An oil pump rides on a robot track's carriage. A bracket holds its back edge, and this piece props the free corner. The carriage's top face and the underside of the pump's lid are 233 mm apart. The carriage has an M8 thread, 17 mm deep, below the corner. The lid is 12 mm thick there, with a 6.6 mm hole, and is held by an M6 x 25 screw from above. Filled, the pump weighs about 5 kg, and half of that may rest here. The prop must go in and come out with a common spanner, in an oily, dusty place. One is used per track, 120 a year.

The load is only some 25 N, so length, threads and a grip for the spanner decide the shape. Hexagon bar, 12 mm across flats, gives the grip along its whole length without any milling. Even with its top free, such a post would buckle only at about 12 kN.

It is sawn and turned from free-cutting steel, which suits small threads, then zinc-plated. The hexagon is 233 mm long between its end faces. Below it an M8 stud, 14 mm long, enters the 17 mm thread without touching bottom. A relief 3 mm wide and 6.2 mm in diameter behind the thread lets the hexagon's face seat squarely on the carriage.

The top is tapped M6 with 16 mm of thread. The screw passes 12 mm of lid and enters by 13 mm.

The model, in CadQuery:

```python
"""Pump post."""

import math

import cadquery as cq

PITCH = {4: 0.7, 5: 0.8, 6: 1, 8: 1.25, 10: 1.5, 12: 1.75, 16: 2, 20: 2.5}
RELIEF_W = 3
SADDLE_T = 30
SADDLE_Z = 305
SADDLE_TOP = SADDLE_Z + SADDLE_T
PUMP_Z = 568
POST_AF = 12
POST_STUD = 14
POST_RELIEF_D = 6.2
POST_THREAD = 16
POST_L = PUMP_Z - SADDLE_TOP


def turned(corners):
    """Revolves (radius, z) corners about Z."""
    return cq.Workplane("XZ").polyline(corners).close().revolve(360, (0, 0, 0), (0, 1, 0))


def tapped(body, d, depth):
    """A blind tapped hole, drilled three pitches deeper than its thread."""
    body = body.faces(">Z").workplane().hole(d, depth)
    return body.faces(">Z").workplane().hole(round(d - PITCH[d], 1), depth + 3 * PITCH[d])


post = cq.Workplane("XY").polygon(6, POST_AF / math.cos(math.pi / 6)).extrude(POST_L)
post = post.union(
    turned([(0, -POST_STUD), (3, -POST_STUD), (4, 1 - POST_STUD), (4, -RELIEF_W), (POST_RELIEF_D / 2, -RELIEF_W), (POST_RELIEF_D / 2, 0), (0, 0)])
)
post = tapped(post, 6, POST_THREAD)

result = post
```
